When a cleaning robot backs into its station, two of these join the water lines, one to fill and one to drain. Distances run from the face of the station's panel toward the robot. The panel has a port 21 mm long with a 10 mm bore, whose mouth widens to 18 mm over the first 4 mm; a hose elbow takes the rear 8 mm. The robot has the same port, and its face stops at 15 mm. The robot may arrive 5 mm off line, and the station's panel can give way. Water with detergent flows at 4 L/min and at most 1 bar, and the joint is made several times a day. That comes to 6,000 pieces a year.

Everything here is round, so I turn it from acetal bar, which stands water and slides well in a plastic port.

The rear stem is 12 mm long and 0.08 mm oversize for a press fit, and leaves 1 mm before the elbow. A 20 mm collar covers the port's 18 mm mouth and seats on the panel. It ends at 14 mm, 1 mm short of the robot.

The tip is 9.6 mm across and narrows to 6.4 at its end. It therefore still enters an 18 mm mouth when (18 − 6.4) / 2 = 5.8 mm off line.

A groove 2 mm wide and 7.6 mm across holds a 7.5 × 1.5 O-ring. In the 10 mm bore the ring has 1.2 mm of room, a squeeze of 20%. The 5 mm bore carries 4 L/min at 3.4 m/s.

CAD program (build123d, mm):

```python
"""Nozzle. Its groove is for an O-ring 7.5 x 1.5, squeezed 20% in the robot's port."""

from build123d import *

WALL = 3  # moulded covers
SHEET = 4
BAY_R = 268
REAR_Y = 231
TIGHT = 0.08
FLOAT_L = 15
ROBOT_DOCK_Y, STATION_DOCK_Y = REAR_Y + SHEET + WALL, BAY_R - FLOAT_L


def outline(corners, on=Plane.XY):
    """A face through (u, v) or (u, v, corner radius)."""
    face = Face(Wire.make_polygon([c[:2] for c in corners]))
    for c in corners:
        if len(c) > 2 and c[2]:
            face = face.fillet_2d(c[2], [face.vertices().sort_by_distance((*c[:2], 0))[0]])
    return on * face


def turned(profile, axis=Axis.Z, angle=360):
    """A solid of revolution from (radius, height) corners."""
    face = outline(profile, Plane.XZ)
    body = Solid.revolve(face, angle, Axis.Z)
    return body if axis == Axis.Z else body.moved(Location(Plane(axis.position, z_dir=axis.direction)))


def join(*solids):
    add(list(solids))


def shifted(points, by):
    return [(p[0] + by[0], p[1] + by[1], *p[2:]) for p in points]


DOCK_GAP = STATION_DOCK_Y - ROBOT_DOCK_Y
NOZZLE_D, NOZZLE_STEM, NOZZLE_TIP, NOZZLE_GROOVE = 20, 12, 12.5, 7

r, v = NOZZLE_D / 2, NOZZLE_GROOVE
tip = [(r, -1), (4.8, -1), (4.8, v - 1), (3.8, v - 1), (3.8, v + 1), (4.8, v + 1), (4.8, v + 2), (3.2, NOZZLE_TIP), (2.5, NOZZLE_TIP)]
with BuildPart() as nozzle:
    join(turned([(2.5, -NOZZLE_STEM), (4.5, -NOZZLE_STEM), (5 + TIGHT / 2, 1 - NOZZLE_STEM), (5 + TIGHT / 2, 0), (r, 0), *shifted(tip, (0, DOCK_GAP))]))

result = nozzle.part
```
